- Keeps a row of 2 mm balls in the side groove of a carriage while it is out of its rail, and must touch neither balls nor rail once it runs.
- Datum: the centre line of the ball row; outward is toward the rail's wall.
- The rail has a slot for it, 0.8 high and level with the row, whose bottom is 1.8 outward.
- End caps: outer faces 43 apart. Each has a bed 0.5 wide and 0.3 deep that runs from the cap's side, 0.85 outward of the datum, to 1.05 inward of it.
- A rubber wiper is screwed over each bed.
- No load but the balls' weight and handling.
- Greased, dry surroundings; 6,000 a year.

Only 0.8 mm is free between the balls and the bottom of the rail's slot, so a plain wire is the simplest thing that fits. It is 0.4 stainless, bent at both ends, with no other work.

Its centre lies 1.35 outward of the ball row. That leaves 0.15 to the balls and 0.25 to the slot's bottom, with 0.2 above and below. A ball can move out by only 0.15, so it stays in the carriage's groove.

The two legs are 42.8 apart between centres and rest on the floors of the beds. They stand 0.1 proud of the caps, and the rubber presses them in, so no screw or glue is needed. Each leg ends 0.95 inward of the row, just inside its bed. The bends have 0.5 radius and lie in one plane. They start 0.85 outward of the row, at the outer edge of the beds' floors, so the legs lie flat. With 0.75 radius they would start at 0.6, and each would bite 0.06 into that edge and keep its leg from lying flat.

The model, in build123d:

```python
"""Ball retainer. y = 0 is the wire's own centre line, 1.35 outward of the ball row; +y is outward."""

from build123d import *

WIRE_D = 0.4
WIRE_LEG = 2.3
WIRE_R = 0.5  # the bends start at the outer edge of the beds' floors
WIRE_SINK = 0.3
BLOCK_L = 33
GUIDE_T = 1
CAP_T = 4
WIPER_X = BLOCK_L / 2 + GUIDE_T + CAP_T
WIRE_X = WIPER_X - WIRE_SINK + WIRE_D / 2

with BuildPart() as wire:
    with BuildLine():
        FilletPolyline((-WIRE_X, -WIRE_LEG), (-WIRE_X, 0), (WIRE_X, 0), (WIRE_X, -WIRE_LEG), radius=WIRE_R)
    with BuildSketch(Plane.XZ.offset(WIRE_LEG)), Locations((-WIRE_X, 0)):
        Circle(WIRE_D / 2)
    sweep()

result = wire.part
```
